In our robot hand, a sliding nut swings a finger sideways by pushing an ear on its knuckle. The ear moves on an arc and the nut in a straight line, so something has to join them. We need 1,200 a year, three per hand.

Both ends are fixed 2 mm steel pins, parallel and 6 mm apart. Measure from the nut's pin. The nut has a slot 2.2 mm wide, whose floor is 2.2 mm below the pin. At the ear's pin, the side of a fixed lug stands 2.8 mm from the pin's axis. The finger swings up to 20°.

The force reaches 180 N, push or pull, when the finger carries its full side load. Play at the pins shows up many times larger at the fingertip. Light grease, indoors.

A flat two-eyed link does this with no bending, since both pins are parallel and in line with the force. It is laser-cut from 2 mm 42CrMo4 plate and blackened. That thickness leaves 0.2 mm of side play in the nut's slot.

The ends have a 1.7 mm radius, joined by straight sides. This clears the slot's floor by 0.5 mm and the fixed lug by about 1 mm. Each eye keeps 0.69 mm of steel beside the hole, so 180 N on two such strips, 2.7 mm² in all, give 66 MPa. Pressure on the pin is 180 / (2 × 2) = 45 MPa, which is why the link is steel and not aluminium.

A laser leaves holes too rough for a joint whose play is magnified at the fingertip. The eyes are therefore reamed to 2.03 mm, which lets them turn freely with little slack.

The part in CadQuery (millimetres):

```python
"""Spread link."""

import cadquery as cq

PIN_RUN = 2.03
ROD_T = 2
EYE_R = 1.7
LINK_L = 6

result = (
    cq.Workplane("XY", origin=(LINK_L / 2, 0, 0))
    .slot2D(LINK_L + 2 * EYE_R, 2 * EYE_R)
    .rarray(LINK_L, 1, 2, 1)
    .circle(PIN_RUN / 2)
    .extrude(ROD_T)
)
```
